- Job: cover the motor leads where they run along the outside of a joint motor to the plug on its driver board.
- Datum: the housing's rear face and the motor's axis; depths rearwards.
- Housing: two M2 threads at radius 36.55, 15° to each side of the leads.
- Body beside the leads: at most 68 mm across, to depth 16.1. From depth 12.3 on, the rear cover has a slot 15.2 mm wide, open outwards from 22.5 mm off the axis.
- Rear cover's flat end: depth 24.6, with a 2.5 mm hole 19.5 mm off the axis.
- Leads: three of 1.3 mm leave the housing 36.9 mm off the axis, with two of 0.5 mm beside them. These two leave the slot sideways at depth 17 to 18, 24 to 25 mm off the axis, for a plug of their own.
- Plug: 11.5 mm wide, depth 17.8 to 22.8, ending 29.5 mm off the axis.
- Stay inside the flange's 80 mm diameter.
- Knocks and handling; up to 85 °C nearby; dry rooms.
- 1,500 a year.

A deep, thin hood, open in front and towards the drum, suits a moulding. PA6-GF30 insulates, stands 85 °C and is tough enough for knocks. The mould parts at the face on the housing, so the hood draws straight off with 0.5° of draft.

The slot sets the width: 14.9 mm outside at the housing narrows with the draft to 14.6 mm where the walls enter the slot, which leaves 0.3 mm a side. Walls of 1.3 mm then leave about 0.2 mm beside the plug at its deepest point. The outer wall stands 39.1 mm off the axis, and the rounded corners stay inside the flange.

Towards the drum the side walls end on a curve of radius 34.3 that narrows slightly with depth, for clearance and for the mould. Behind the drum they reach further into the slot, to radius 27.5 from depth 16.3 and to 25.5 from depth 19.7, which leaves the two thin leads their way out sideways.

Two ears, 1.5 mm thick, take the M2 screws. The tail lies on the rear cover's flat end, and a 2.3 mm peg, 1.2 mm long, drops into the hole there. It stops the tail from moving sideways without a third screw.

The part in FreeCAD (millimetres):

```python
"""Lead cover. Screwed to the housing in front; its tail lies on the rear cover and is pegged there.

z runs forward along the motor's axis, with the housing's rear face at z = -8.6, so depth = -8.6 - z; +x points to the leads.
"""

import FreeCAD as App
import Part
from FreeCAD import Vector
from math import cos, radians, sin, tan

STEP_Z = -8.6
EDGE = 0.3
DRUM_R = 34
BOARD_Z = -24.7
DRUM_SCREW_R = 36.55
CAP_R = 26.3
CAP_Z = -33.2
ROOM_R = 25.3
BAY_Z = -28.3
HOOD_X, HOOD_TAIL_X, HOOD_HALF, HOOD_WALL, HOOD_CORNER, HOOD_DRAFT, HOOD_GAP = 39.1, 16.5, 7.45, 1.3, 2.4, 0.5, 0.2
HOOD_SCREW_ANGLES, EAR_R, EAR_T = (15, -15), 2.4, 1.5
TAIL_PEG_X = 19.5
TAIL_PEG_D = 2.3
TAIL_PEG_LENGTH = 1.2
BOARD_HOLE = 2.2
HOOD_RELIEF = [(0, STEP_Z), (DRUM_R + 0.3, STEP_Z), (DRUM_R + 0.1, BOARD_Z - HOOD_GAP), (CAP_R + 1.2, BOARD_Z - HOOD_GAP), (CAP_R + 1.1, BAY_Z),
               (ROOM_R + 0.2, BAY_Z), (ROOM_R + 0.1, CAP_Z), (0, CAP_Z)]


def polar(r, angle):
    return (r * cos(radians(angle)), r * sin(radians(angle)))


def circle_of(r, angles, z=0):
    return [Vector(*polar(r, a), z) for a in angles]


def half_section(corners):
    """The face that a turned piece is revolved from."""
    points = [Vector(r, 0, z) for r, z in corners]
    return Part.Face(Part.makePolygon(points + points[:1]))


def hood_outline(z, inset=0, draft=0):
    inner = HOOD_TAIL_X - (10 if inset else 0) + draft
    outer = HOOD_X - inset - draft
    half = HOOD_HALF - inset - draft
    r = HOOD_CORNER - inset - draft
    centres = [(outer - r, half - r), (inner + r, half - r), (inner + r, r - half), (outer - r, r - half)]
    arcs = [Part.makeCircle(r, Vector(x, y, z), Vector(0, 0, 1), 90 * i, 90 * (i + 1)) for i, (x, y) in enumerate(centres)]
    edges = []
    for arc, following in zip(arcs, arcs[1:] + arcs[:1]):
        start = arc.valueAt(arc.LastParameter)
        end = following.valueAt(following.FirstParameter)
        edges += [arc, Part.makeLine(start, end)]
    return Part.Wire(edges)


def drafted(depth, fillet, inset=0):
    """The outline drawn down from the housing's rear face, narrowing with the draft, its bottom edges rounded."""
    bottom = STEP_Z - depth
    draft = depth * tan(radians(HOOD_DRAFT))
    body = Part.makeLoft([hood_outline(STEP_Z, inset), hood_outline(bottom, inset, draft)], True, True)
    return body.makeFillet(fillet, [e for e in body.Edges if e.CenterOfMass.z < bottom + 0.01])


def hood_outside():
    body = drafted(STEP_Z - CAP_Z + HOOD_WALL, 0.8 * HOOD_WALL)
    ears = []
    for p in circle_of(DRUM_SCREW_R, HOOD_SCREW_ANGLES, STEP_Z - EAR_T):
        ears.append(Part.makeCylinder(EAR_R, EAR_T, p))
        ears.append(Part.makeBox(2 * EAR_R, 4, EAR_T, Vector(p.x - EAR_R, p.y - 4 if p.y > 0 else p.y, p.z)))
    return body.multiFuse(ears).removeSplitter()


hood = hood_outside()
hood = hood.cut(drafted(STEP_Z - CAP_Z, HOOD_WALL / 2, HOOD_WALL))
hood = hood.cut(half_section(HOOD_RELIEF).revolve(Vector(0, 0, 0), Vector(0, 0, 1), 360)).removeSplitter()

peg = Part.makeCylinder(TAIL_PEG_D / 2, TAIL_PEG_LENGTH, Vector(TAIL_PEG_X, 0, CAP_Z))
peg = peg.makeChamfer(EDGE, [e for e in peg.Edges if e.CenterOfMass.z > CAP_Z + TAIL_PEG_LENGTH - 0.01])
hood = hood.fuse(peg).removeSplitter()

for p in circle_of(DRUM_SCREW_R, HOOD_SCREW_ANGLES, STEP_Z - EAR_T):
    hood = hood.cut(Part.makeCylinder(BOARD_HOLE / 2, EAR_T, p))

result = hood
Part.show(result)
```
